- Closes the top of a machine's hood over head drives and valves. It comes off for service and for lifting the machine.
- Datum: x from the centre, y back from the platen's axis.
- Hood edge to cover, same on both sides: (280, -528), (280, -460), (490, -325), (490, 930).
- Support: level steel along both sides and along two inner members at x ±312.
- M5 threads: x ±475.4 at y -190, 300 and 790; x ±311.9 at y -300.
- An exhaust pipe of 76.2 passes up through it at (-385, 100).
- It must be earthed through its fixings, which have toothed washers of 10 outside diameter.
- Indoors, damp air, wiped by hand. 40 a year.

Steel along the sides and the inner members already holds this cover level, so it can be a flat sheet without folded edges. I use 1.9 mm DC01, laser-cut to the hood's outline and powder coated. Its 1.37 m² weigh 1.37 × 1.9 × 7.85 = 20 kg, which is a lift for two people.

The eight screw holes are 6 mm for M5. That gives 0.5 mm of play each way against a welded hood that is never quite true, and the 10 mm washers still cover them. Their teeth bite through the coating and make the earth contact, so no bare patch has to be masked.

The exhaust hole is 79.5 mm, 1.6 mm clear all round, so the lid lifts off over the pipe. The two rear corners and the two at the hood's sides have a 4 mm radius, and the exposed edges are broken by 0.3 mm.

CAD program (FreeCAD, mm):

```python
"""Lid."""

import math
import FreeCAD as App
import Part
from FreeCAD import Vector

BREAK, COVERED_HOLE = 0.3, 7
HALF = 490
BACK = 930
CHEEK_Y, NOSE_X, NOSE_Y = -325, 280, -460  # the hood's angled corners
CORNER_R = 4
SKIN = 1.9
INNER = HALF - SKIN
SILL = 25.4
WEB_T = 15.88
WEB_X = 304
LID_SCREWS = [(x, y) for x in (-INNER + SILL / 2, INNER - SILL / 2) for y in (-190, 300, 790)]
LID_WEB_SCREWS = [(side * (WEB_X + WEB_T / 2), -300) for side in (-1, 1)]
CONSOLE_Y = -528
EXHAUST_AT = (-385, 100)
EXHAUST_HOLE = 77.5


def circles(points, d):
    return [Part.makeCylinder(d / 2, SKIN + 2, Vector(x, y, -1)) for x, y in points]


def deburred(sheet, t, size):
    """The sheet with the cut edges of both its sides broken."""
    sides = [face for face in sheet.Faces if 2 * face.Area > t * face.OuterWire.Length]
    rims = [edge for face in sides for wire in face.Wires if wire.Length > math.pi * COVERED_HOLE for edge in wire.Edges]
    return sheet.makeChamfer(size, rims)


right = [(NOSE_X, CONSOLE_Y), (NOSE_X, NOSE_Y), (HALF, CHEEK_Y), (HALF, BACK)]
points = [Vector(x, y, 0) for x, y in right + [(-x, y) for x, y in right[::-1]]]
lid = Part.Face(Part.makePolygon(points + points[:1])).extrude(Vector(0, 0, SKIN))

corners = [
    e for e in lid.Edges
    if abs(e.CenterOfMass.z - SKIN / 2) < 0.01 and abs(abs(e.CenterOfMass.x) - HALF) < 0.01
]
lid = lid.makeFillet(CORNER_R, corners)

lid = lid.cut(circles(LID_SCREWS + LID_WEB_SCREWS, 6) + circles([EXHAUST_AT], EXHAUST_HOLE + 2))

result = deburred(lid, SKIN, BREAK)
Part.show(result)
```
